A small wheel turns in a fork on two ball bearings. One ring on each side keeps the wheel central and keeps the fork off the bearing's outer ring.

Requirements, measured along the wheel's pin:
1. The fork's legs are 30 mm apart inside; the bearings' outer faces are 24 mm apart.
2. The pin is 8 mm and is pushed in last, through both rings.
3. Each ring bears on an inner race 12.5 mm across and passes a 12.8 mm hole in a side cover that turns with the wheel.
4. Side thrust reaches 100 N when the cart turns on the spot.
5. Wheel and rings must slide into the fork by hand.
6. Floors are mopped, so the ring gets wet.

240 a year.

There is 3 mm on each side of the wheel. I make the ring 2.9 mm long, so two of them leave 0.2 mm in all: enough to slide the wheel in by hand, too little to let it wander.

The outside is 12 mm. That keeps the ring on the inner race and 0.4 mm clear of the turning cover all round. The 8.2 mm bore lets the pin pick the ring up as it goes in. Between the two, 60 mm² of face carries 100 N at under 2 MPa, so strength decides nothing.

What matters is two flat, parallel ends, which turning and parting off give directly. Free-cutting steel 11SMnPb30 breaks its chips well and leaves little burr on so short a ring. Zinc plating keeps mop water from rusting it to the pin.

The part in CadQuery (millimetres):

```python
"""Wheel spacer."""

import cadquery as cq

WHEEL_PIN = (8, 40)
SIDE_SPACER = 2.9


def sleeve(bore, d, length):
    return cq.Workplane("XY").circle(d / 2).circle(bore / 2).extrude(length)


WHEEL_SPACER = (WHEEL_PIN[0] + 0.2, 12, SIDE_SPACER)


result = sleeve(*WHEEL_SPACER)
```
